This ring limits the left hip of a walking exoskeleton to 20° back and 105° forward, holds a 65 x 72 x 3 mm lip seal, and takes the reducer's screws. Measure from the joint axis and the drive housing's inner face, z outward. The housing has a 110 mm bore with a shoulder at z = 4.5. Ten M5 screws on a 100 mm circle, the first at 18°, end at z = -1.5; a 4 mm dowel stands at 180° on that circle. The output flange turns inside, 65 mm across at the seal. Its lug is 20 mm wide with outer corners of 1.7 mm radius, reaches 44.5 mm from the axis and lies from z = 0 to 4. Seen from outside, with 0° down the leg and angles anticlockwise, the lug points to 115° at the rear limit and 240° at the forward one. It arrives with up to 110 N m and should land softly. A bracket sweeps past at z = -5. Fifty are needed a year.

The lug's torque sets the material. At a lever of about 37 mm, 110 N m is 3.0 kN, on some 25 mm² of notch wall: about 120 MPa. I use 7075, which also suits M5 threads only 6.5 mm long.

The ring is turned from hollow bar, 109.8 mm across, with the seal's seat in the same piece. A 78 mm boss gives the seal its depth and ends at z = -4.4, 0.6 mm short of the bracket.

The notch is milled from the outer side to a radius of 45.2 mm. A floor stays and closes it toward the wearer, 1 mm thick over the seal and 1.6 mm outside the boss. At each end a 4 mm hole breaks into the wall. It takes a piece of polyurethane cord that stands 0.7 mm proud, so the lug compresses it before it meets metal, 0.3° past the range. That softens only a light landing: at some 10 MPa on its exposed 3 x 4 mm, the cord holds back 0.12 kN, or about 4 N m of the 110. A bigger cushion doesn't cure that: over the lug's whole side, about 10 x 4 mm, it would hold some 15 N m and leave no metal to stop on. So the soft landing has to come from the drive. I ask its designer to have the joint down to 4° a second, with the motor no longer pushing toward the stop, by the time the lug touches the cord, 0.8° inside the range. A swinging leg and the geared rotor, which I put at 12 kg m² about the hip, then bring 0.03 J, and the cord takes 0.04 J before it is flush. On a standing leg the wearer's weight can push too: 40 kg of trunk 100 mm off the hip axis makes 39 N m, far more than the cord holds. There the motor must go on carrying that weight while the lug lands. If the drive fails to do this, a landing at full torque is hard, metal on metal. The notch ends are parallel to the lug's sides, so it lands flat. The dowel hole fixes the angle.

CAD program (OpenSCAD, mm):

```openscad
// Left hip ring.

$fn = 180;

HIP_RANGE = [-20, 105];
PIN_PLAY = 0.03;
LEAD_IN = 0.4;
HEAD_R = 58;
REDUCER_D = 110;
REDUCER_CIRCLE = 100;
REDUCER_SCREWS = bolt_circle(REDUCER_CIRCLE, 10);
SEAL_BORE = 72;
SEAL_W = 3;
SEAL_STOP_D = 68;
RING_ROOM_Z = 4.5;
DOWEL_D = 4;
CASE_DOWEL_AT = [[-REDUCER_CIRCLE / 2, 0]];
STOP_RING_D = REDUCER_D - 0.2;
STOP_RING_Z = -2;
STOP_BOSS_D = 78;
SEAL_Z = -4.4;
LUG_W = 20;
LUG_CLOCK = 45;
NOTCH_R = 45.2;
NOTCH_Z = -0.4;
NOTCH_CORNER = 1.7;
STOP_OVERRUN = 0.3;  // metal meets metal so many degrees past the range
BUFFER_D = 4;
BUFFER_X = 37;
BUFFER_PROUD = 0.7;
eps = 0.01;

// The lug's direction in the drive housing at its two stops, anticlockwise.
first = 180 + HIP_RANGE[0] - STOP_OVERRUN - LUG_CLOCK;
final = 180 + HIP_RANGE[1] + STOP_OVERRUN - LUG_CLOCK;

function polar(radius, angle) = radius * [cos(angle), sin(angle)];

function bolt_circle(diameter, count, start = 0.5) =
    [for (k = [0 : count - 1]) polar(diameter / 2, 360 * (k + start) / count)];

function swung(place, angle) = [
    place.x * cos(angle) - place.y * sin(angle),
    place.x * sin(angle) + place.y * cos(angle)
];

module discs(diameter, points) {
    for (p = points) translate(p) circle(d = diameter);
}

// Revolves a half section of (diameter, z) about Z.
module turned(profile) {
    rotate_extrude() polygon([for (p = profile) [p[0] / 2, p[1]]]);
}

module holes(points, diameter) {
    translate([0, 0, STOP_RING_Z - eps])
        linear_extrude(RING_ROOM_Z - STOP_RING_Z + 2 * eps)
            discs(diameter, points);
}

module buffer_seats() {
    aside = (LUG_W + BUFFER_D) / 2 - BUFFER_PROUD;
    discs(BUFFER_D, [swung([BUFFER_X, -aside], first), swung([BUFFER_X, aside], final)]);
}

module notch() {
    offset(r = NOTCH_CORNER) offset(delta = -NOTCH_CORNER)
        intersection() {
            polygon([
                swung([0, -LUG_W / 2], first),
                swung([HEAD_R, -LUG_W / 2], first),
                polar(REDUCER_D, (first + final) / 2),
                swung([HEAD_R, LUG_W / 2], final),
                swung([0, LUG_W / 2], final)
            ]);
            circle(NOTCH_R);
        }
    buffer_seats();
}

// Carries the lip seal and takes the reducer's ten screws. The lug presses a buffer flush, and then bears on the end of the notch.
module stop_ring() {
    rim = STOP_RING_D;
    c = LEAD_IN;
    difference() {
        turned([
            [SEAL_BORE + 2 * c, SEAL_Z],
            [STOP_BOSS_D - 2 * c, SEAL_Z],
            [STOP_BOSS_D, SEAL_Z + c],
            [STOP_BOSS_D, STOP_RING_Z],
            [rim - 3, STOP_RING_Z],
            [rim, STOP_RING_Z + 1.5],
            [rim, RING_ROOM_Z - c],
            [rim - 2 * c, RING_ROOM_Z],
            [SEAL_STOP_D, RING_ROOM_Z],
            [SEAL_STOP_D, SEAL_Z + SEAL_W],
            [SEAL_BORE, SEAL_Z + SEAL_W],
            [SEAL_BORE, SEAL_Z + c]
        ]);
        translate([0, 0, NOTCH_Z])
            linear_extrude(RING_ROOM_Z - NOTCH_Z + eps) notch();
        holes(REDUCER_SCREWS, 5);
        holes(CASE_DOWEL_AT, DOWEL_D + PIN_PLAY);
    }
}

stop_ring();
```
